This cover closes the air side of a pulsation dampener and clamps its bellows. Heights are from the shoulder of the PTFE bowl below, in mm.

- Bowl: shoulder 117 across, with an M105 x 2 outside thread rising from it to 18.7.
- The bellows' brim, 99.4 across, has its top at 20.2. An O-ring 92 x 3 lies on it, around a 92 collar with its top at 22.6, and must be squeezed 20%.
- A PP guide hangs from the roof on the axis. Its shoulder must sit at 34, and its 20 peg is 8 long. It will be welded.
- A charge valve, 1/8 NPT with 8 of thread, enters from the side and must reach the air space.
- Air charge 4.1 bar, 2 bar at 100 °C. Over the O-ring's 98 outside diameter that lifts the cover with 3.1 kN.
- Tightened by hand tool on a smooth outside.
- Acid fumes outside. 500 a year.

Only air and fumes reach the cover, and the guide has to be welded to it, so it is PP. It is turned from billet, and the charge port is drilled afterwards.

The cover screws down until its lower edge meets the bowl's shoulder, which fixes the clamping face at 22.6 mm. That leaves 2.4 mm above the brim for the 3 mm O-ring, a squeeze of 20%, however hard the thread is tightened.

The outside is 117 mm, flush with the bowl, and takes a strap wrench. Around the thread the wall is 5.8 mm. The 3.1 kN lift spreads over 2,030 mm² there, about 1.5 MPa.

Above the clamp the air space is 82 mm across, with a roof at 34 mm. The roof is 17 mm thick, enough for a 9 mm deep socket for the guide's peg. The 17.5 mm side wall holds the 1/8 NPT thread, and a 3 mm passage leads on into the air space just under the roof.

The model, in CadQuery:

```python
"""Dome. Screwed down onto the bowl's shoulder with a strap wrench, 15 N m.

The shoulder is at z = 95 here (SEAM_Z), so every z is 95 more than the height in the brief.
"""

import cadquery as cq

M105 = (105, 2)
NPT_1_8 = (10.2, 0.941)
NPT_1_8_CORE = 8.7
SQUEEZE = 0.2  # of the O-ring's cord
SEAM_Z = 95
CROWN_Z = 146
SHELL_D = 117
DOME_R = 19
SEAM_EDGE = 0.6
BRIM_Z = 114
DOME_BORE = 82
DOME_ROOF = 129
CHARGE_Z = 126
BRIM_D = 99.4
BRIM_T = 1.2
DOME_RING = (92, 3)
RIDGE_H = 0.3
CLAMP_Z = BRIM_Z + BRIM_T + DOME_RING[1] * (1 - SQUEEZE)
DOME_THREAD_Z = BRIM_Z - 3.7
PEG_D = 20
PEG_L = 8
CHARGE_PORT = [(NPT_1_8[0], 10), (NPT_1_8_CORE, 13), (3, 21)]  # 1/8 NPT thread, core and passage, with their depths

d, gland_d, clear = M105[0], BRIM_D + 0.4, BRIM_Z + RIDGE_H
dome = (
    cq.Workplane("XZ")
    .moveTo(d / 2, SEAM_Z)
    .lineTo(SHELL_D / 2 - SEAM_EDGE, SEAM_Z)
    .lineTo(SHELL_D / 2, SEAM_Z + SEAM_EDGE)
    .lineTo(SHELL_D / 2, CROWN_Z - DOME_R)
    .tangentArcPoint((SHELL_D / 2 - DOME_R, CROWN_Z), relative=False)
    .lineTo(0, CROWN_Z)
    .lineTo(0, DOME_ROOF)
    .lineTo(DOME_BORE / 2 - 1, DOME_ROOF)
    .tangentArcPoint((DOME_BORE / 2, DOME_ROOF - 1), relative=False)
    .lineTo(DOME_BORE / 2, CLAMP_Z)
    .lineTo(gland_d / 2, CLAMP_Z)
    .lineTo(gland_d / 2, clear)
    .lineTo((d + 0.4) / 2, clear)
    .lineTo((d + 0.4) / 2, DOME_THREAD_Z)
    .lineTo(d / 2, DOME_THREAD_Z)
    .close()
    .revolve(360, (0, 0, 0), (0, 1, 0))
)

dome = dome.cut(cq.Workplane("XY", origin=(0, 0, DOME_ROOF)).circle(PEG_D / 2).extrude(PEG_L + 1))

for hole, depth in CHARGE_PORT:
    dome = dome.cut(cq.Workplane("XZ", origin=(0, SHELL_D / 2, CHARGE_Z)).circle(hole / 2).extrude(depth))

result = dome
```
